A spraying drone needs a removable lid over the electronics in its body. Positions count from the body's centre: x across, y to the tail, z up from the plane of the arms.

- The rim has six faces, one every 60 degrees from the x axis on, each 168 mm from the centre and 76 mm wide. At the sides they meet in waists at (±134, ±63), at nose and tail in straight edges.
- A foam gasket lies on the rim, from 0.5 to 3.5 mm inside its edge. It must be pressed to z = 24.
- M2 threaded posts: (±155, 0), top at z = 38.5, and (±77.5, -134), top at z = 51.5. M3 posts: (±42, 169.5), top at z = 24.
- Clear a flight controller, 48 x 72 mm at the centre, up to z = 52, and a radar 60 mm wide, up to z = 67 at y = -125.
- The 24 GHz radar looks forward through the lid.
- Sun, pesticide and daily rinsing.
- 2,000 a year.

The lid has to keep water out, stand in the sun and let radar through. ASA resists sunlight, and without glass filler or paint it lets the radar through, though not freely. At 24 GHz the wave in ASA is about 7.3 mm long, and a 2 mm wall, close to a quarter of that, reflects nearly a quarter of the power on each pass. That costs about an eighth of the radar's range; where the full range is needed, the nose must be half a wave thick, about 3.6 mm. The model still has the 2 mm wall there. It is injection moulded in a plain two-plate tool: the walls lean in by 7 degrees, the nose by 3, so everything draws upwards.

The wall is 2 mm thick and lands on the gasket. The roof arches to z = 88.5 in the middle, and stays high enough towards the nose to clear the radar.

Four 7 mm pillars come down onto the M2 posts, so the screws clamp solid plastic and the gasket's squeeze is set by height. Their heads sit in small wells. These hold rinse water, and the four holes lead inside the gasket, so under a bare head water would run down past the screw to the electronics. Each head is therefore bedded in neutral-cure silicone, which lies under it and fills the 0.4 mm gap round it. This must be done again whenever the lid has been off: a head put back dry can leak. At the tail a ribbed lip, 2.5 mm thick, takes the two M3 screws outside the gasket. The holes are wide, 2.8 mm for M2 and 3.9 mm for M3, because lid and body are both large mouldings and their shrinkage varies.

CAD program (CadQuery, mm):

```python
"""Canopy."""

import cadquery as cq
from math import atan2, cos, degrees, hypot, radians, sin, tan

ARMS = 6
ARM_STEP = 360 / ARMS
DRAFT = 1
BORE_DRAFT = 0.6
FACE_R, FACE_HALF, WAIST = 168, 38, (134, 63)
RIM_Z = 22
RIB_BLEND = 1
NOSE_Y = FACE_R * sin(radians(ARM_STEP)) + FACE_HALF * cos(radians(ARM_STEP))
GASKET_GAP = 2
CANOPY_Z = RIM_Z + GASKET_GAP
CANOPY_WALL, CANOPY_LEAN, CANOPY_EDGE, SPINE_EDGE = 2, 7, 4, 6
CANOPY_SECTION = [(180, 41), (126, 47), (112, 65), (66, 70), (53, 82), (20, 95)]
SPINE = [(-158, 61.5), (0, 88.5), (158, 64)]
BROW_Z, BROW_LEAN = 56.5, 3  # the nose stands more upright than the other walls, and ends in a ledge
CANOPY_SCREW_R, PILLAR_D, HEAD_WELL = 155, 7, 4.6  # the heads are bedded in silicone, as their holes lead inside the gasket
PILLAR_HOLE, TAIL_HOLE = 2.8, 3.9  # wide, for the scatter between two large mouldings
TAIL_SCREWS = [(x, NOSE_Y + 5) for x in (42, -42)]
TAIL_LIP = (96, 12, 2.5)
CANOPY_SEATS = {0: (38.5, 41.6), 3: (38.5, 41.6), 4: (51.5, 66.6), 5: (51.5, 66.6)}  # by arm: the heights of the post and of the screw's seat
Z = cq.Vector(0, 0, 1)


def slope(angle):
    return tan(radians(angle))


def polar(r, angle):
    return r * cos(radians(angle)), r * sin(radians(angle))


def corners(size, about=(0, 0)):
    return [(about[0] + i * size[0] / 2, about[1] + j * size[1] / 2) for i, j in ((1, 1), (-1, 1), (-1, -1), (1, -1))]


def span(x0, x1, y0, y1):
    return [(x0, y0), (x1, y0), (x1, y1), (x0, y1)]


PILLARS = [(polar(CANOPY_SCREW_R, k * ARM_STEP), *heights) for k, heights in CANOPY_SEATS.items()]


def outline(points, r=0):
    """A polygon with rounded corners."""
    shape = cq.Sketch().polygon([*points, points[0]])
    return shape.vertices().fillet(r) if r else shape


def inset(points, by):
    """An anticlockwise polygon with each side moved inward."""
    moved = []
    for before, here, after in zip(points[-1:] + points[:-1], points, points[1:] + points[:1]):
        a, b = (Z.cross(cq.Vector(*q) - cq.Vector(*p)).normalized() for p, q in ((before, here), (here, after)))
        corner = cq.Vector(*here) + (a + b) * (by / (1 + a.dot(b)))
        moved.append((corner.x, corner.y))
    return moved


def bore(at, way, length, d, draft):
    """A round tool from a point; draft narrows it along its way."""
    return cq.Solid.makeCone(d / 2, d / 2 - length * slope(draft), length, cq.Vector(*at), way)


def pad(points, z0, z1, r=0, draft=0, plane="XY"):
    """An anticlockwise polygon raised from z0 to z1; draft narrows it toward z1."""
    return cq.Workplane(plane).workplane(offset=z0).placeSketch(outline(points, r)).extrude(z1 - z0, taper=draft)


def body_plan():
    """Six socket faces, with a waist on both sides of each side socket."""
    reach, half_angle = hypot(FACE_R, FACE_HALF), degrees(atan2(FACE_HALF, FACE_R))
    points = [polar(reach, k * ARM_STEP + i * half_angle) for k in range(ARMS) for i in (-1, 1)]
    return sorted(points + corners((2 * WAIST[0], 2 * WAIST[1])), key=lambda p: atan2(p[1], p[0]))


def canopy_form(wall):
    """The canopy's outside, or the room under it: leaning walls, stepped shoulders, an arched spine and the brow."""
    foot = CANOPY_Z - 4
    section = [(180, 0), *CANOPY_SECTION, *[(-x, z) for x, z in reversed(CANOPY_SECTION)], (-180, 0)]
    arch = cq.Edge.makeThreePointArc(*[cq.Vector(0, y, z) for y, z in SPINE])
    centre = arch.arcCenter()
    barrel = (
        cq.Workplane("YZ")
        .workplane(offset=-190)
        .center(centre.y, centre.z)
        .circle(arch.radius() - wall)
        .extrude(380)
    )
    crown = pad(inset(section, wall), -170, 170, 8, plane="XZ").intersect(barrel)
    crown = (
        crown.faces("%CYLINDER")
        .sort(lambda f: f.Area())[-1]
        .edges()
        .filter(lambda e: abs(e.Center().y) < 169.9)
        .fillet(SPINE_EDGE - wall)
    )

    cheeks = [polar(FACE_R, -2 * ARM_STEP), (0, -FACE_R / sin(radians(ARM_STEP))), polar(FACE_R, -ARM_STEP)]
    brow = pad(inset(cheeks, wall), foot, BROW_Z - wall, draft=CANOPY_LEAN).intersect(
        pad(span(-90, 90, wall - NOSE_Y, 0), foot, BROW_Z + 1, draft=BROW_LEAN)
    )
    brow = (
        brow.edges()
        .filter(lambda e: abs(e.tangentAt(0.5).z) > 0.5)
        .sort(lambda e: e.Center().y)[:2]
        .fillet(8 - wall)
    )
    brow = brow.faces(">Z").edges().sort(lambda e: e.Center().y)[:-1].fillet(1.6 - 0.35 * wall)

    form = (
        pad(inset(body_plan(), wall), foot, SPINE[1][1] + 3, draft=CANOPY_LEAN)
        .edges()
        .filter(lambda e: abs(e.tangentAt(0.5).z) > 0.5)
        .fillet(8 - wall)
        .intersect(crown)
    )
    faces = form.faces().vals()
    walls = [f for f in faces if abs(f.normalAt().z - sin(radians(CANOPY_LEAN))) < 0.02]
    roof = [e for f in faces if f.normalAt().z > 0.3 for e in f.Edges()]
    eaves = [e for f in walls for e in f.Edges() if any(e.isSame(other) for other in roof)]
    return form.newObject(eaves).fillet(CANOPY_EDGE - wall).union(brow)


outside, room = canopy_form(0), canopy_form(CANOPY_WALL)

hollow = room
for at, foot, head in PILLARS:
    hollow = hollow.cut(bore((*at, foot), Z, head - foot + 5, PILLAR_D, -BORE_DRAFT))

canopy = (
    outside.cut(cq.Workplane("XY").box(400, 400, CANOPY_Z, centered=(True, True, False)))
    .union(pad(corners(TAIL_LIP, (0, NOSE_Y + 4)), CANOPY_Z, CANOPY_Z + TAIL_LIP[2], 1, DRAFT))
    .edges("|X")
    .edges(cq.selectors.NearestToPointSelector((0, NOSE_Y, CANOPY_Z + TAIL_LIP[2])))
    .fillet(RIB_BLEND)
)
for x in (x + i * 4.8 for x, _ in TAIL_SCREWS for i in (-1, 1)):
    canopy = canopy.union(
        pad(
            [(NOSE_Y - 2, CANOPY_Z + 2), (NOSE_Y + 9, CANOPY_Z + 2), (NOSE_Y - 2, CANOPY_Z + 5.6)],
            x - 0.7,
            x + 0.7,
            plane="YZ",
        )
    )
canopy = canopy.cut(
    cq.Workplane("XY", origin=(0, 0, CANOPY_Z)).pushPoints(TAIL_SCREWS).circle(TAIL_HOLE / 2).extrude(TAIL_LIP[2])
)
canopy = canopy.cut(hollow)
for at, foot, head in PILLARS:
    canopy = canopy.cut(bore((*at, head), Z, 6, HEAD_WELL, -DRAFT))
    canopy = canopy.cut(bore((*at, head), -Z, head - foot, PILLAR_HOLE, -DRAFT))

result = canopy
```
